The two folding blades of a drone's propeller turn on upright posts of its hub. A part on top has to keep them there. Datum: the rotor's axis, in mm.
- Post tops are flat, 5 wide, 38 apart, each with an M3 thread. A block between them, 20 x 14, ends at the same height.
- On each post a spring washer, 10 wide, presses up against the part with 29 N.
- At 5,800 rpm each blade pulls outward with about 740 N. Half of that, 370 N, acts at the top of its post.
- It must be in balance, and show no burr to fingers that fold the blades.
- Rain, dew and grit.
- 8,000 a year, four to an aircraft.

The two blades pull in opposite directions, so a plain strap from post to post lets them cancel and spares the posts from bending outward. At a screw hole the strap is 12 mm wide; less the 3.2 mm hole, and 1.52 thick, that leaves 13.5 mm². 370 / 13.5 = 27 MPa is little for 5052-H32.

The width at the posts also covers the 10 mm spring washers. Toward the middle the outline swells to about 19 mm, and it is the same on both sides of the axis, so the plate balances by its shape.

Eight thousand flat, equal pieces a year pay for a compound die, which cuts outline and holes in one stroke and so keeps them true to each other. Tumbling removes the burr and anodising keeps off corrosion.

The model, in CadQuery:

```python
"""Hub plate."""

import cadquery as cq

PIVOT_R = 19
HUB_PLATE = (50, 20, 1.52)
HUB_PLATE_HOLE = 3.2


def hub_plate_outline():
    length, width, _ = HUB_PLATE
    return [
        (length / 2 + 0.5, -4.5),
        (length / 2 + 0.5, 4.5),
        (0, width / 2 + 0.5),
        (-length / 2 - 0.5, 4.5),
        (-length / 2 - 0.5, -4.5),
        (0, -width / 2 - 0.5),
    ]


plate = (
    cq.Workplane("XY")
    .polyline(hub_plate_outline())
    .close()
    .extrude(HUB_PLATE[2])
    .edges("|Z and (<X or >X)")
    .fillet(4)
    .edges("|Z and (<Y or >Y)")
    .fillet(40)
    .faces(">Z")
    .workplane(origin=(0, 0, HUB_PLATE[2]))
    .pushPoints([(-PIVOT_R, 0), (PIVOT_R, 0)])
    .hole(HUB_PLATE_HOLE)
)

result = plate
```
